On a surveying instrument's carrying handle, the right-hand cast leg needs a cover that hides its open channel and is pleasant to grip past. Take the crossing of the instrument's axes as datum, with x to the right, y to the rear and z up. The leg's outer face is at x = 66.5 and has one M3 thread, 7.5 mm deep, at (y -27.3, z 87). A screw head 8.5 mm across stands 5 mm out of it at (38, 127), where the handle bar ends. The bar's rear grip stops at x = 50.5. Below, a side guard ends at z = 50 in front of y = -30, and a side cover at z = 61.7 behind that, whose top falls outward by 5 mm in 29. It sees knocks, gloves, sun and rain, from -20 to +50 deg C. 2,500 a year.

One thread is offered, so one screw has to hold the part, and the rest must locate by shape. The guard is a hollow ASA shell, 2.2 mm thick, that arches over the leg and its bar screw.

At the rear it wraps behind the bar's end as far as x = 50.8, which leaves 0.3 mm to the grip. Elsewhere it stops 0.3 mm short of the leg's face, so that only the screw boss bears on metal and no painted edge holds it off its seat. A push on the rear end, over 80 mm from a foot 6.6 mm wide, can still tip the guard until its rim meets the leg.

The boss seats the screw head at x = 80, in a 6.4 mm well. An M3 x 20 screw then has 20 - 13.5 = 6.5 mm in the leg's thread.

The lower edge is stepped to follow both neighbours. At the inner rim it clears the side guard by about 0.16 mm and the side cover by under 0.1 mm; outward the gaps open to about 0.6 mm and 3 mm. The outer edge is rounded at 2.7 mm for the hand, and the sides lean inward, which also gives the mould its draft. Round the rear end, right beside the grip, the end's curve cuts this rounding off, and alone would leave sharp edges behind y = 33 below and y = 43 above. So these edges have a rounding of their own, of 1.2 mm.

The model, in CadQuery:

```python
"""Right handle guard. x and y count from the crossing of the axes, but z from 238 below it."""

import math
import cadquery as cq

DRAFT = 1.0
WALL = 2.0  # mouldings
GASKET_GAP = 0.8
CLEAR = {1.6: 1.8, 2: 2.4, 2.5: 2.9, 3: 3.4, 4: 4.5, 5: 5.5, 6: 6.6}
X = cq.Vector(1, 0, 0)


def outline(corners, height, plane="XY", inset=0.0, least=0.3):
    """The edges of a closed wire through corners (u, v, radius), counter-clockwise. inset moves all sides inward, or each side by its own amount."""
    count = len(corners)
    insets = inset if isinstance(inset, (list, tuple)) else [inset] * count
    points = [cq.Vector(c[0], c[1], height) for c in corners]
    ways = [(points[(k + 1) % count] - points[k]).normalized() for k in range(count)]
    world = cq.Plane.named(plane).toWorldCoords
    bends = []
    for k, corner in enumerate(corners):
        a, b, before, after = ways[k - 1], ways[k], insets[k - 1], insets[k]
        sine = a.cross(b).z
        point = points[k] + (b * before - a * after) * (1 / sine)
        radius = max(corner[2] - math.copysign(1, sine) * (before + after) / 2, min(least, corner[2])) if len(corner) > 2 else 0
        half = abs(math.atan2(sine, a.dot(b))) / 2
        reach = radius * math.tan(half)
        crest = world(point + (b - a).normalized() * (radius / math.cos(half) - radius)) if radius else None
        bends.append((world(point - a * reach), crest, world(point + b * reach)))
    edges = []
    for k, (start, crest, end) in enumerate(bends):
        if crest is not None:
            edges.append(cq.Edge.makeThreePointArc(start, crest, end))
        edges.append(cq.Edge.makeLine(end, bends[(k + 1) % count][0]))
    return edges


def lofted(corners, levels, plane="XY", least=0.3):
    """A solid through one outline at several levels (height above the plane, inset)."""
    rings = [outline(corners, height, plane, inset, least) for height, inset in levels]
    faces = [cq.Face.makeFromWires(cq.Wire.assembleEdges(ring)) for ring in (rings[0], rings[-1])]
    for low, high in zip(rings, rings[1:]):
        for a, b in zip(low, high):
            if a.geomType() == "LINE":
                side = [a.startPoint(), a.endPoint(), b.endPoint(), b.startPoint()]
                faces.append(cq.Face.makeFromWires(cq.Wire.makePolygon(side, close=True)))
            else:
                faces.append(cq.Face.makeRuledSurface(a, b))
    return cq.Workplane(obj=cq.Solid.makeSolid(cq.Shell.makeShell(faces)))


def lean(length, angle=DRAFT):
    return abs(length) * math.tan(math.radians(angle))


def prism(corners, start, end, plane="XY", inset=0.0):
    wire = cq.Wire.assembleEdges(outline(corners, start, plane, inset))
    return cq.Workplane(plane).add(wire).toPending().extrude(end - start)


def peg(at, along, d, length, angle=DRAFT):
    """A boss or core pin, d across at its root."""
    return cq.Solid.makeCone(d / 2, d / 2 - lean(length, angle), length, cq.Vector(*at), along)


def softened(body, radius, way):
    """Rounds the edge that runs round the faces which look that way."""
    edges = [edge for face in body.faces().vals() if face.normalAt().dot(way) > 0.8 for edge in face.Edges()]
    return body.newObject([edge for edge in edges if sum(edge.isSame(other) for other in edges) == 1]).fillet(radius)


FRAME_X = 66
FRAME_TOP = 300
RIM_X, OUT_X = FRAME_X + GASKET_GAP, 96
CHEEK = [(40, 60), (76, 60), (88.4, 78, 15), (91.5, 160, 1800), (83.6, 357, 60), (74, 389), (40, 389)]  # the sides, seen from the front
GUARD_SEAM_Z = 288
CREASE = 2.7
SCREW_WELL = 6.4


def cheek(inset=0.0):
    return prism(CHEEK, -90, 90, "XZ", inset)


def field(corners, inset, angle):
    start = RIM_X - 3
    return lofted(corners, [(start, inset), (OUT_X, inset + lean(OUT_X - start, angle))], "YZ")


GRIP_Y = 38
GRIP_UNDER = 351.5
HANDLE_BACK = [(-22.5, 311, 12), (20, GRIP_UNDER, 16)]
HANDLE_FRONT = [(13, 380, 26), (-56.3, 318, 22)]
HANDLE_SIDE = [(-58.5, 280, 3), (-23, 280, 3), *HANDLE_BACK, (54, GRIP_UNDER, 3), (54, 378.7, 9), *HANDLE_FRONT]
HANDLE_LEAN = [0, 9, 2, 2, 7, 5.5, 8, 8.4]
HANDLE_PLAN = [(30, -80), (98, -80), (79.5, 47, 27), (50, 53.3), (30, 53.3)]
LEG_OUT = FRAME_X + 0.5
GUARD_SCREW = (-27.3, 325)
GUARD_SEAT_X = 80
TAIL_X = 50.8
END_CREASE, END_PLAY = 1.2, 0.03  # the rear end's own rounding, and how far the body that cuts it stands off the skin


def handle_body(inset, start):
    levels = [(start, inset - lean(RIM_X - start, 0.7)), (RIM_X, inset), (OUT_X, [inset + v for v in HANDLE_LEAN])]
    return lofted(HANDLE_SIDE, levels, "YZ", least=3)


def handle_skin(inset=0.0, start=TAIL_X):
    skin = handle_body(inset, start).intersect(cheek(inset))
    if inset <= 1:
        skin = softened(skin, CREASE, X)
    return skin.intersect(prism(HANDLE_PLAN, 270, 400, inset=inset))


def rounded_end():
    """Rounds the edges that the plan's curve leaves sharp. Its other faces lie just outside the skin, and take nothing off."""
    return (
        handle_body(-END_PLAY, TAIL_X - 0.4)
        .intersect(prism(HANDLE_PLAN, 270, 400, inset=-END_PLAY))
        .faces("%CYLINDER")
        .edges("not %LINE")
        .fillet(END_CREASE)
    )


def leg_room():
    """What the handle guard leaves free for the leg."""
    return prism([(30, -100), (RIM_X, -100), (RIM_X, GRIP_Y - 0.2), (30, GRIP_Y + 0.4)], 270, 400)


def handle_guard():
    below = [(-100, 250), (100, 250), (100, FRAME_TOP + 0.2), (-30.3, FRAME_TOP - 0.3), (-30.6, GUARD_SEAM_Z + 0.1), (-100, GUARD_SEAM_Z + 0.1)]
    return (
        handle_skin()
        .intersect(rounded_end())
        .cut(handle_skin(WALL + 0.2, TAIL_X - 1))
        .cut(leg_room())
        .cut(field(below, 0, -0.6))
        .union(peg((83.6, *GUARD_SCREW), -X, 9.5, 83.6 - GUARD_SEAT_X + 1.7))
        .union(peg((GUARD_SEAT_X - 1, *GUARD_SCREW), -X, 7, GUARD_SEAT_X - 1 - LEG_OUT))
        .cut(peg((GUARD_SEAT_X, *GUARD_SCREW), X, SCREW_WELL, 10, -DRAFT))
        .cut(peg((GUARD_SEAT_X + 1, *GUARD_SCREW), -X, CLEAR[3], 20, -0.6))
    )


result = handle_guard()
```
